Two small gearmotors in an inspection camera turn it about two axes. Each needs the same little driving gear on its shaft.

- Shaft: 3 mm across, with a flat 1 mm from its centre.
- One mating gear has 72 teeth at 22 mm between centres, the other 48 teeth at 16 mm. Both are module 0.5, 20° pressure angle, 3 mm wide, brass.
- Slip clutches behind the mating gears limit the torque here to 0.17 N m.
- Shaft speed: 30 rpm, in short moves, both ways.
- Dry gas inside a sealed housing; light grease allowed.
- 600 a year in all.

Both centre distances give the same answer: 2 × 22/0.5 − 72 = 16 teeth, and 2 × 16/0.5 − 48 = 16 teeth. One pinion serves both drives, with a pitch diameter of 8 mm.

At the clutch's limit a tooth carries 0.17/0.004 = 42 N. Over 3 mm of width that is about 95 MPa at the root, which free-cutting brass bears. Hardened steel isn't needed at 30 rpm.

The blank is turned, the bore is broached for the flat, and the teeth are hobbed right through, since there is no hub or flange. The teeth are thinned for a small backlash.

The bore has 0.02 mm of room all round for retaining compound. The flat takes the torque, and the compound stops the pinion from creeping. The wall between bore and tooth root is 1.9 mm.

The model, in FreeCAD:

```python
"""Fine pinion."""

import math
import FreeCAD as App
import Part
from FreeCAD import Vector

FINE_M = 0.5
PINION_TEETH = 16
FINE_W = 3
FINE_BACKLASH = 0.06
MINI_SHAFT = 3
MINI_FLAT = 1


def sin(a):
    return math.sin(math.radians(a))


def cos(a):
    return math.cos(math.radians(a))


def polar(r, a):
    return Vector(r * cos(a), r * sin(a), 0)


def d_section(r, flat):
    half = math.sqrt(r**2 - flat**2)
    top, bottom = Vector(flat, half, 0), Vector(flat, -half, 0)
    arc = Part.Arc(top, Vector(-r, 0, 0), bottom).toShape()
    return Part.Face(Part.Wire([arc, Part.makeLine(bottom, top)]))


def flank(m, teeth, backlash, r):
    """Half the angle of an involute tooth at radius r."""
    involute = lambda a: math.degrees(math.tan(a) - a)
    base = m * teeth / 2 * cos(20)
    return 90 / teeth - math.degrees(backlash / 2 / (m * teeth)) + involute(math.radians(20)) - involute(math.acos(min(base / r, 1)))


def gear_outline(m, teeth, backlash):
    """Involute teeth of 20 degrees, one of them on +x."""
    pitch = m * teeth / 2
    root, tip = pitch - 1.25 * m, pitch + m
    start = max(root, pitch * cos(20))
    side = [(r, flank(m, teeth, 2 * backlash, r)) for r in (root, start, (start + tip) / 2, tip)]
    edges = []
    for k in range(teeth):
        up = [polar(r, 360 * k / teeth - a) for r, a in side]
        down = [polar(r, 360 * k / teeth + a) for r, a in side[::-1]]
        next_root = polar(root, 360 * ((k + 1) % teeth) / teeth - side[0][1])
        edges += [
            Part.makeLine(up[0], up[1]),
            Part.Arc(up[1], up[2], up[3]).toShape(),
            Part.makeLine(up[3], down[0]),
            Part.Arc(down[0], down[1], down[2]).toShape(),
            Part.makeLine(down[2], down[3]),
            Part.makeLine(down[3], next_root),
        ]
    return Part.Face(Part.Wire(edges))


pinion = gear_outline(FINE_M, PINION_TEETH, FINE_BACKLASH).extrude(Vector(0, 0, FINE_W))
bore = d_section(MINI_SHAFT / 2 + 0.02, MINI_FLAT + 0.02).extrude(Vector(0, 0, FINE_W))

result = pinion.cut(bore)
Part.show(result)
```
